Please close the upper opening of a junction box that travels with a robot. The opening is 236 mm wide and 152 mm high in a flat steel frame. Round it lies a foam gasket, 3 mm thick, that seals when squeezed to 2 mm.

From the opening's centre, four M5 threads stand 127 mm to each side and 70 mm up and down. The frame is 276 mm wide. The box's roof ends 88 mm above the centre, and the lid of the next opening begins 86 mm below it. Inside is a circuit board that must stay free of oil mist and grit. An electrician takes the lid off now and then and will lean on it. 150 a year.

Only four screws squeeze the foam, and along the top they stand 254 mm apart. The lid has to stay flat between them, or the seal opens in the middle. So stiffness sets the thickness. I take 4 mm steel sheet, which is (4/3)³ = 2.4 times as stiff as 3 mm and still light to handle.

The outline is 276 x 170 mm. It covers the frame's full width, gives the gasket 20 mm at the sides and 9 mm at top and bottom, and leaves 1 mm to the lid below. Corners of 6 mm radius are kind to hands.

With its four 5.5 mm holes the part is a plain laser-cut blank. I leave out folded edges: they would stiffen it, but add a bending step and get in the way of the neighbouring lid. Black powder coating protects it from the oil.

The foam alone can't stop the squeeze at 2 mm. A tightened M5 screw pulls with some thousand newtons, far more than the foam can bear, and would crush it until it loses its spring. So each screw gets a 2 mm stop between lid and frame: two plain M5 washers, 10 mm across and 1 mm thick. They are glued to the lid's back round each hole, after coating, so that none drops out when the electrician takes the lid off. I ask the gasket's designer for an 11 mm hole at each screw, so that no foam is pinched under the washers. That still leaves 3.5 mm of foam between hole and opening.

The part in CadQuery (millimetres):

```python
"""Upper lid."""

import cadquery as cq

CLEAR = {3: 3.4, 4: 4.5, 5: 5.5, 6: 6.6, 8: 9, 10: 11, 12: 13.5, 16: 17.5, 20: 22}  # ISO 273, medium
LID = (276, 170)
LID_T = 4

result = (
    cq.Workplane("XZ")
    .rect(*LID)
    .extrude(LID_T)
    .edges("|Y")
    .fillet(6)
    .faces("<Y")
    .workplane()
    .rarray(254, 140, 2, 2)
    .hole(CLEAR[5])  # two M5 washers, glued on behind each, stop the gasket's squeeze at 2 mm
)
```
